At the tip of a camera dolly's lift arm, a short cross shaft keeps the camera mount level while the arm swings round it. Sizes count from the shaft's middle.

- Two bearings, 30 x 47 x 9, sit in the arm from 15 to 24 mm on either side.
- Between them a levelling sprocket must be fixed against turning. Its bore is a 40 mm square with 8 mm corners, and it lies within ±14 mm.
- Outside the bearings, two aluminium side plates of the mount fill 28 to 38 mm. Each has a 22 mm square hole with 4 mm corners. Thin discs cover them at 38 mm.
- The 60 kg camera hangs 170 mm ahead of the axis: 600 N and 102 N m, shared by both plates.
- Every part must go on from an end.
- 50 a year.

All the torque passes through squares, because keys or pins would have too little length in plates 10 mm thick. The order of sizes follows from assembly: 40 mm square in the middle, 30 mm journals, then 22 mm squares at the ends, so each part slides over the smaller ones.

Each end square carries 51 N m. In the shaft that is 51,000 / (0.208 x 22³) = 23 MPa of shear. The tighter place is the aluminium plate, whose flanks bear with about 80 MPa at the corners. Plain C45 is ample for the shaft and needs no hardening. I turn it, mill the squares from both ends and blacken it.

The middle square is milled 0.04 mm under size, as are the end ones, so they always enter. Narrow shoulders at 15 mm locate the bearings' inner rings and keep the wide middle part off the outer rings. The shaft ends 0.2 mm below the plates' recesses, so the cover discs lie flat.

CAD program (build123d, mm):

```python
"""Nose shaft."""

from build123d import *

UPPER_HALF = 38
NOSE_HALF = 27
SQUARE = 40
SQUARE_R = 8
NOSE_SQUARE = 22
NOSE_IN = 15
TIGHT = 0.005  # interference on the radius of a bearing's k5 journal and M7 seat
CUT = Mode.SUBTRACT
UP = (0, 0, 1)
SIDES = (-1, 1)


def to_side(points, side):
    return [(x, side * y) for x, y in points]


def oblong(xs, ys, r=0):
    with BuildSketch() as sketch:
        with Locations((sum(xs) / 2, sum(ys) / 2)):
            Rectangle(abs(xs[1] - xs[0]), abs(ys[1] - ys[0]))
        if r:
            fillet(sketch.vertices(), r)
    return sketch.sketch


def square(size, r):
    return oblong((-size / 2, size / 2), (-size / 2, size / 2), r)


def outline(points, r=0):
    with BuildSketch() as sketch:
        Polygon(*points, align=None)
        if r:
            fillet(sketch.vertices(), r)
    return sketch.sketch


def slab(sketch, z0, z1, mode=Mode.ADD):
    extrude(Plane.XY.offset(z0) * sketch, amount=z1 - z0, dir=UP, mode=mode)


def spun(*profile, mode=Mode.ADD):
    """Revolves points (r, z) about z."""
    revolve(Plane.XZ * outline(profile), Axis.Z, mode=mode)


def square_on(size, r, z0, z1, play=0.04):
    """Mills a drive square on a turned shaft."""
    with BuildSketch() as flats:
        Circle(size)
        add(square(size - play, r), mode=CUT)
    slab(flats.sketch, z0, z1, CUT)


half = [(0, UPPER_HALF - 0.2), (14.5, UPPER_HALF - 0.2), (14.5, NOSE_HALF + 1), (15 + TIGHT, NOSE_HALF + 0.5), (15 + TIGHT, NOSE_IN), (17.5, NOSE_IN), (17.5, 14), (24.98, 14)]
with BuildPart() as part:
    spun(*half, *to_side(half, -1)[::-1])
    square_on(SQUARE, SQUARE_R, -14, 14)
    for end in SIDES:
        square_on(NOSE_SQUARE, 4, end * (NOSE_HALF + 1), end * UPPER_HALF)

result = part.part
```
